- Fixed half of a direct-drive camera gimbal joint, at the end of an arm.
- Datum: the joint's axis and the output disc's outer face; depths run inward. The disc is 52 mm in diameter and 5 thick.
- Two bearings, 26 x 5 mm outside, at depths 6.3 to 11.3 and 22 to 27.
- Stator: 29 mm bore, 15 long, from depth 8, winding 1.4 mm longer each end. The magnet cup round it is 48.2 mm across.
- Driver board: 46.4 mm across, at depth 32.5, two M2 screws at radius 20, ±130 degrees from the arm.
- Arm: box tube 28.6 x 12.7 mm, 4 mm corners, radial, centred at depth 18.5, ending 31 mm from the axis. Four wires come through it to the board.
- Transport latch: 8 mm wide, slides over the arm's side on an M2.5 screw at radius 31.
- Moment: 4.6 N m at rest, 27 at touchdown.
- 80 a year.

Motor, bearings and board share one axis, so I nest them. A hub 29 mm outside holds the bearings within and the stator without. A 2 mm web joins it to a 52 mm barrel, which clears the magnet cup by 0.5 mm. The board lies behind the web, on two pads.

The arm enters a socket 13 mm deep, with 0.12 mm a side for adhesive and two M2.5 screws across it. At 27 N m this short lug sees only about 20 MPa. The weak spot is the web, which carries the whole moment from hub to barrel: about 170 MPa as a plain plate, and over 200 with the window on the arm's side, where it takes away about a fifth of the hold. That is too near the 276 MPa at which 6061 yields, which is why I choose 7075, with about 500.

A slanted 4.5 mm hole brings the wires from socket to board, under a rib. A window in the web passes the motor's leads, and a shallow groove guides the latch.

Milling from both faces reaches everything but socket and wire hole. The bearing seats are bored for a light press.

The model, in CadQuery:

```python
"""Joint housing."""

from math import cos, radians, sin, sqrt
import cadquery as cq

PITCH = {2: 0.4, 2.5: 0.45, 3: 0.5, 4: 0.7, 5: 0.8, 6: 1}
CLEAR = {2: 2.2, 2.5: 2.7, 3: 3.2, 4: 4.3}
SEAT_PRESS = 0.006  # bearing seats K6; all inner rings slide on their shafts


def polar(r, angle):
    return (r * cos(radians(angle)), r * sin(radians(angle)))


JOINT_R = 26
JOINT_BORE = 24.6
HOUSING_TOP = -5.5
HOUSING_RIM = -34
JOINT_BEARING = (17, 26, 5)
JOINT_BEARINGS = (-11.3, -27)
HUB_R = 14.5
HUB_TOP = -6.3
HUB_SHOULDER = 24
WEB = (-27, -25)
COIL_Z = -23
DRIVER_Z = -32.5
DRIVER_POSTS = [polar(20, 130), polar(20, -130)]
LUG_END, LUG_WIDE, LUG_BACK, SOCKET_FLOOR, LEAD_ROOM, SOCKET_Z = 44, 32.6, -27.3, 31, 26.5, -18.5
LUG_SCREWS = [(38, 8), (38, -8)]
LATCH_Z = -6.3
LATCH_SCREW = 31
BAR_WIDE, BAR_THICK, BAR_WALL, BAR_CORNER = 28.575, 12.7, 1.5, 4


def slab(x0, x1, y0, y1, z0, z1, corner, along="|Z"):
    """A box with the edges along one axis rounded."""
    return (
        cq.Workplane("XY")
        .box(x1 - x0, y1 - y0, z1 - z0, centered=False)
        .translate((x0, y0, z0))
        .edges(along)
        .fillet(corner)
    )


def ring(bore, d, z0, z1):
    return cq.Workplane("XY", origin=(0, 0, z0)).circle(d / 2).circle(bore / 2).extrude(z1 - z0)


def rods(points, z, d, length):
    """Upright rods from height z; a negative length runs down."""
    return cq.Workplane("XY", origin=(0, 0, z)).pushPoints(points).circle(d / 2).extrude(length)


def bearing_seat(d, mouth, floor, shoulder):
    """A seat with its lead-in, from the mouth down to the shoulder."""
    r = (d - SEAT_PRESS) / 2
    return [(r + 0.3, mouth), (r, mouth + (0.3 if floor > mouth else -0.3)), (r, floor), (shoulder / 2, floor)]


SOCKET_TOP = SOCKET_Z + BAR_THICK / 2 + 0.12


def blended_lug(reach, half, z0, z1, blend=3.3):
    """The housing's round with a lug blended into it."""
    plan = (
        cq.Sketch()
        .circle(JOINT_R)
        .push([(reach / 2, 0)])
        .rect(reach, 2 * half)
        .reset()
        .clean()
        .vertices("<X")
        .fillet(blend)
    )
    return cq.Workplane("XY", origin=(0, 0, z0)).placeSketch(plan).extrude(z1 - z0)


wide, thick = BAR_WIDE / 2 + 0.12, SOCKET_TOP - SOCKET_Z

housing = (
    blended_lug(JOINT_R + 1, LUG_WIDE / 2, LUG_BACK, HOUSING_TOP)
    .union(blended_lug(30.5, 4, HOUSING_RIM + 2.5, LUG_BACK))  # rib over the lead way
    .union(rods([(0, 0)], HOUSING_RIM, 2 * JOINT_R, 2.5))
    .union(slab(JOINT_R + 1, LUG_END, -LUG_WIDE / 2, LUG_WIDE / 2, LUG_BACK, HOUSING_TOP, 6, "|X"))
)

# Motor room, bearing hub and web
hub = (
    cq.Workplane("XZ")
    .polyline([
        (0, 0), (HUB_R, 0), (HUB_R, HUB_TOP),
        *bearing_seat(JOINT_BEARING[1], HUB_TOP, JOINT_BEARINGS[0], HUB_SHOULDER),
        *reversed(bearing_seat(JOINT_BEARING[1], WEB[0], JOINT_BEARINGS[1] + JOINT_BEARING[2], HUB_SHOULDER)),
        (0, WEB[0]),
    ])
    .close()
    .revolve(360, (0, 0), (0, 1))
)
housing = (
    housing
    .cut(ring(2 * HUB_R - 0.04, 2 * JOINT_BORE, COIL_Z, 0))
    .cut(ring(2 * HUB_R + 2.4, 2 * JOINT_BORE, WEB[1], COIL_Z))
    .cut(hub)
)

# Board room, with two pads for the driver board, blended into the wall
room = (
    cq.Sketch()
    .circle(JOINT_BORE)
    .push([(x * 1.15, y * 1.15) for x, y in DRIVER_POSTS])
    .circle(5.5, mode="s")
    .reset()
    .vertices(cq.selectors.BoxSelector((-JOINT_R, -JOINT_R, -1), (-10, JOINT_R, 1)))
    .fillet(3.3)
)
housing = (
    housing
    .cut(rods([(0, 0)], DRIVER_Z, 2 * JOINT_BORE, HOUSING_RIM - DRIVER_Z))
    .cut(cq.Workplane("XY", origin=(0, 0, HOUSING_RIM)).placeSketch(room).extrude(WEB[0] - HOUSING_RIM))
    .cut(slab(15.8, 24, -5, 5, *WEB, 4))  # window for the motor's leads
    .cut(slab(20, LUG_END + 2, -4.1, 4.1, LATCH_Z, 0, 1))  # the latch's groove
)

# The arm's socket and the room for its leads
housing = (
    housing
    .cut(slab(SOCKET_FLOOR, LUG_END, -wide, wide, SOCKET_Z - thick, SOCKET_TOP, BAR_CORNER + 0.05, "|X"))
    .cut(slab(LEAD_ROOM, SOCKET_FLOOR, 2 - wide, wide - 2, SOCKET_Z - thick + BAR_WALL, SOCKET_TOP,
              BAR_CORNER + 0.05, "|X"))
)

# from the board room into the arm's socket
lead_way = (
    cq.Workplane(cq.Plane(origin=(21, 0, -32), xDir=(0, 1, 0), normal=(sqrt(0.5), 0, sqrt(0.5))))
    .circle(4.5 / 2)
    .extrude(13)
)
housing = (
    housing
    .cut(rods(DRIVER_POSTS, DRIVER_Z, 2, 5))
    .cut(rods(DRIVER_POSTS, DRIVER_Z, 2 - PITCH[2], 5 + 3 * PITCH[2]))  # the pilot runs on past a thread
    .cut(lead_way)
    .cut(rods([(LATCH_SCREW, 0)], LATCH_Z, 2.5, SOCKET_TOP - LATCH_Z))
    .cut(rods(LUG_SCREWS, HOUSING_TOP, 2.5, SOCKET_TOP - HOUSING_TOP))
    .cut(rods(LUG_SCREWS, LUG_BACK, CLEAR[2.5], 3))
)

result = housing
```
